- Holds a telescope's focuser to the flat back of the tube, and lets it be turned by hand to any angle and locked.
- The focuser's neck is a separate piece, and the body is screwed to its rear end last. It is 180 mm in diameter. At its end is a rim, 188 mm in diameter and 7 mm thick, that lies on the backplate.
- The backplate has four M5 threads on a 202 mm circle.
- The focuser's body begins 15 mm behind the backplate, so nothing may stand higher, screw heads included.
- The housing of the focuser's motor juts out at one side, 56 mm wide and as far as 153 mm from the axis. It turns with the focuser, just behind that 15 mm.
- Load with the tube level: a 9 kg camera about 225 mm behind the backplate, 20 N m.
- Eased screws must free the rotation without letting the focuser drop.
- Outdoors at night, with dew. Make 60 a year.

A continuous ring grips the rim at every angle, where separate clips would mark it and pull unevenly. I turn it from 6061 tube, 216 mm outside and 11.7 mm thick, and anodise it.

Inside is a step. A 188.6 mm recess surrounds the rim, and a lip 5 mm thick, bored to 180.6 mm, reaches over it by 3.7 mm. The ring's front face stands 0.3 mm clear of the backplate when the lip touches the rim. All of the screws' force therefore goes into the rim and none is lost on the plate. Eased by half a turn, they free the focuser while the lip still holds it.

The 20 N m pulls mostly on the two far screws, about 165 mm from the rim's opposite edge: 20 / 0.165 = 121 N between them, little for M5. At some angles the motor's housing hides one screw from the key. That one stays eased, and the other three lock the focuser. If it is a far one, its neighbour pulls alone, about 133 mm straight above the rim's lower edge: 20 / 0.133 = 150 N, still little. Their heads sit in counterbores 5.5 mm deep, just below the rear face.

The part in OpenSCAD (millimetres):

```openscad
// Focuser clamp. z = 0 is the backplate's rear face; the ring lies behind it, at negative z.

$fn = 96;

CLEARANCE = 5.5;    // M5
COUNTERBORE = 9.5;  // M5
LEAD_IN = 0.5;
ADAPTER_R = 90;
ADAPTER_RIM = [4, 7];
// the ring that clamps the focuser at any angle
TURN_R = 108;
TURN_T = 12;
TURN_SCREW_R = 101;

bore = ADAPTER_R + 0.3;
recess = ADAPTER_R + ADAPTER_RIM[0] + 0.3;
lip = -ADAPTER_RIM[1] - 0.02;
top = -0.3;
edge = 1;  // chamfer of the outer rear edge
sunk = 5.5;
eps = 0.5;

module ring() {
    rotate_extrude($fn = 360)
        polygon([
            [bore, -TURN_T + LEAD_IN],
            [bore + LEAD_IN, -TURN_T],
            [TURN_R - edge, -TURN_T],
            [TURN_R, -TURN_T + edge],
            [TURN_R, top - LEAD_IN],
            [TURN_R - LEAD_IN, top],
            [recess + LEAD_IN, top],
            [recess, top - LEAD_IN],
            [recess, lip],
            [bore, lip]
        ]);
}

// A screw hole that goes up from z = 0, with its head sunk into that face.
module counterbored(depth, sunk) {
    translate([0, 0, -eps]) {
        cylinder(d = CLEARANCE, h = depth + eps);
        cylinder(d = COUNTERBORE, h = sunk + eps);
    }
}

module turn_screws() {
    for (angle = [45 : 90 : 315])
        rotate([0, 0, angle])
            translate([TURN_SCREW_R, 0, -TURN_T])
                counterbored(TURN_T, sunk);
}

difference() {
    ring();
    turn_screws();
}
```
